Grit wears the suction side of a slurry pump first. Design a replaceable face for it that also forms the pump's inlet. Heights are on the shaft's axis, with the inlet downward.

- Casing: lower face at −54, 216 mm across, with a 160 mm bore above it and four M10 threads on a 190 mm circle.
- Seat below the part: 10 mm thick flange, bored for pipe of 100 mm inside, drawn up by the same four screws.
- Impeller: open vanes with tips at −24.5, out to about 85 mm radius; they need about 0.5 mm of running gap.
- Impeller washer: 40 mm across, from 0 to −6. Its nut is 24 mm across flats and ends at −21.5.

Stones of 40 mm must pass. Both joints have to hold 2.5 bar. The pump carries sand and sewage at 2,400 r/min. Production is 120 a year.

Cast iron wears acceptably in sand and is easy to cast as a thick ring. The liner is sand-cast and turned all over, because its heights set the running gap.

An 8 mm flange, 216 mm across, is clamped between casing and seat by the four screws, through 11 mm holes. A 159.9 mm spigot centres it and rises to −25, 0.5 mm below the vanes.

The inlet is 100 mm at the bottom, like the pipe. Carried straight up, even with a 4 mm chamfer, it would leave only 38 mm between its edge and the impeller's washer, too little for a 40 mm stone. It therefore widens to 112 mm, which leaves 43 mm.

Two O-rings of 3 mm cord seal it: one in a groove round the spigot against the casing, the other in the lower face against the seat. Both grooves are 4 mm wide and 2.4 mm deep, for 18 to 20 % of squeeze.

CAD program (FreeCAD, mm):

```python
"""Suction liner. The wearing face under the vanes, with the pump's eye, which widens round the impeller's nut"""

import math
import FreeCAD as App
import Part
from FreeCAD import Vector

CLEAR = {3: 3.2, 5: 5.5, 6: 6.6, 8: 9, 10: 11, 12: 13.5}
RING_CORD, RING_GROOVE, RING_DEPTH = 3, 4, 2.4  # O-rings and their grooves: 20 % of squeeze
FRONT_CLOCK = 25
CASING_LOW = -54
CASING_D = 216
LINER_D = 160
LINER_T = 8
LINER_TOP = -25
EYE_D = 100
EYE_FLARE = 112
FOOT_PCD = 190
FOOT_RING = 129


def polar(radius, degrees, centre=(0, 0)):
    return centre[0] + radius * math.cos(math.radians(degrees)), centre[1] + radius * math.sin(math.radians(degrees))


def bolt_circle(diameter, count, start=0, centre=(0, 0)):
    return [polar(diameter / 2, start + 360 * k / count, centre) for k in range(count)]


def profile(*corners):
    """A half section to revolve about z, through corners (radius, z) or (radius, z, chamfer)."""
    points = []
    for before, here, after in zip(corners[-1:] + corners[:-1], corners, corners[1:] + corners[:1]):
        at = Vector(here[0], 0, here[1])
        if len(here) == 3:
            points += [at + (Vector(c[0], 0, c[1]) - at).normalize() * here[2] for c in (before, after)]
        else:
            points.append(at)
    return Part.Face(Part.makePolygon(points + points[:1]))


def ring_groove(radius, start, way=1):
    """The corners of an O-ring's groove in a spigot."""
    return [(radius, start), (radius - RING_DEPTH, start), (radius - RING_DEPTH, start + way * RING_GROOVE), (radius, start + way * RING_GROOVE)]


def face_groove(bore, face, depth):
    """The room for an O-ring of that bore, in a face that looks down."""
    inner, outer = ((bore + RING_CORD + way * RING_GROOVE) / 2 for way in (-1, 1))
    section = profile((inner, face), (outer, face), (outer, face + depth), (inner, face + depth))
    return section.revolve(Vector(0, 0, 0), Vector(0, 0, 1), 360)


FOOT_HOLES = bolt_circle(FOOT_PCD, 4, 45 - FRONT_CLOCK)
LINER_GROOVE = (FOOT_RING, CASING_LOW - LINER_T, RING_DEPTH)

spigot, low = LINER_D / 2 - 0.05, CASING_LOW - LINER_T
section = profile((EYE_D / 2, low, 0.5), (CASING_D / 2, low, 0.5), (CASING_D / 2, CASING_LOW, 0.5), (spigot, CASING_LOW), *ring_groove(spigot, CASING_LOW + 8),
                  (spigot, LINER_TOP, 1), (EYE_FLARE / 2, LINER_TOP, 4), (EYE_FLARE / 2, LINER_TOP - 14), (EYE_D / 2, CASING_LOW))
part = section.revolve(Vector(0, 0, 0), Vector(0, 0, 1), 360)
part = part.cut(face_groove(*LINER_GROOVE))
for x, y in FOOT_HOLES:
    part = part.cut(Part.makeCylinder(CLEAR[10] / 2, LINER_T, Vector(x, y, low)))

result = part
Part.show(result)
```
